- Joins a drone's landing leg to the skid on which it stands.
- Skid: aluminium tube, 12 mm outside, running right through; it must slide out for replacement. Its axis is the datum.
- Leg: aluminium tube, 14 mm outside, coming in from above. It leans along the skid by 8.2 degrees from square and ends 12 mm from the datum. It stays in the joint for good.
- The leg also leans sideways, which the joint can follow by turning on the skid during assembly.
- Flat ground lies 10 mm below the datum.
- Foam sleeves on the skid begin 37 mm from the leg's foot on one side.
- Load: 220 N up from the skid into the leg, in a landing at 1 m/s.
- Grass, mud and rain; no sharp edges near hands.
- Four on each craft, 400 a year, all from one drawing.

Two round bores that nearly cross settle this part. The skid's is 12.1 mm and goes through a barrel 34 mm long. The leg's is 14.1 mm, set at 8.2 degrees and 16 mm deep. A chamfer takes 0.5 mm of that at the mouth, so the glue there covers π × 14 × 15.5 = 682 mm², and 220 N along the leg loads it with only 0.3 MPa. Bending counts for more, since the ground meets the foam sleeves first: a push at a sleeve's near end gives 220 × 37 = 8140 N mm. If the leg takes all of that, it presses on the socket's mouth with 6 × 8140 / (14 × 15.5²) = 15 MPa, which 6061-T6 bears easily. A push further out bends the joint more, until the joint itself touches the ground.

The body is 18 mm thick. That leaves 3 mm round the skid and 2 mm round the leg, and keeps the joint 0.8 mm off flat ground when it leans with the leg. Between the tip of the leg's drill and the skid's bore 1.6 mm remain.

I mill it from both sides in 6061-T6, with the long edges rounded to 8 mm, which makes it almost tubular, and 4 mm radii in the crooks. That rounding alone would leave the rims of the three open ends square and sharp, where hands on the skid meet them, so they have a 0.5 mm chamfer, inside and out; round the leg nearly 1 mm of flat rim remains between the two. An M3 set screw from the side holds the skid, which slides out once the screws in both its tees are loosened and one foam sleeve is off. Turned end for end, the same tee serves front and rear legs on both sides.

CAD program (CadQuery, mm):

```python
"""Skid tee. The skid runs along x, and the leg comes in along y."""

import math
import cadquery as cq

LEG_D = 14
LEG_BEND = 75
LEG_TILT = 8.5
SKID_D = 12
TEE_W, TEE_L, TEE_H, TEE_R, TEE_BLEND = 18, 34, 28, 8, 4
TEE_FLOOR = 12  # the leg ends this far from the skid's axis
TEE_RIM = 0.5  # chamfer on the open ends, inside and out

TEE_SKEW = math.degrees(math.asin(math.sin(math.radians(LEG_BEND)) * math.sin(math.radians(LEG_TILT))))

LEG_BORE = LEG_D + 0.1
SKID_BORE = SKID_D + 0.1


def skewed(leg):
    """Lean something built along y over to the leg's direction."""
    return leg.rotate((0, 0, 0), (0, 0, 1), -TEE_SKEW)


def tee_blank():
    leg = skewed(cq.Workplane("XY").box(TEE_W, TEE_H, TEE_W, centered=(True, False, True)))
    return (
        cq.Workplane("XY")
        .box(TEE_L, TEE_W, TEE_W)
        .union(leg)
        .edges("|Z")
        .filter(lambda e: abs(e.Center().y - TEE_W / 2) < 1e-3 and abs(e.Center().x) < TEE_W * 0.7)
        .fillet(TEE_BLEND)
    )


skid_bore = cq.Workplane("YZ").circle(SKID_BORE / 2).extrude(TEE_L, both=True)
screw_hole = cq.Workplane("XY").circle(3 / 2).extrude(TEE_W)
leg_bore = skewed(
    cq.Workplane("XY")
    .moveTo(0, TEE_FLOOR - 0.3 * LEG_BORE)
    .lineTo(LEG_BORE / 2, TEE_FLOOR)  # the drill's point
    .lineTo(LEG_BORE / 2, TEE_H + 1)
    .lineTo(0, TEE_H + 1)
    .close()
    .revolve(360, (0, 0, 0), (0, 1, 0))
)

tee = (
    tee_blank()
    # all but the upright edges and those of the open ends, which are TEE_W long
    .edges()
    .filter(lambda e: abs(e.Length() - TEE_W) > 1e-4)
    .fillet(TEE_R)
    .cut(skid_bore)
    .cut(leg_bore)
    .cut(screw_hole)
    .faces("<X or >X or >Y")
    .edges()
    .chamfer(TEE_RIM)  # hands meet these rims
)

result = tee
```
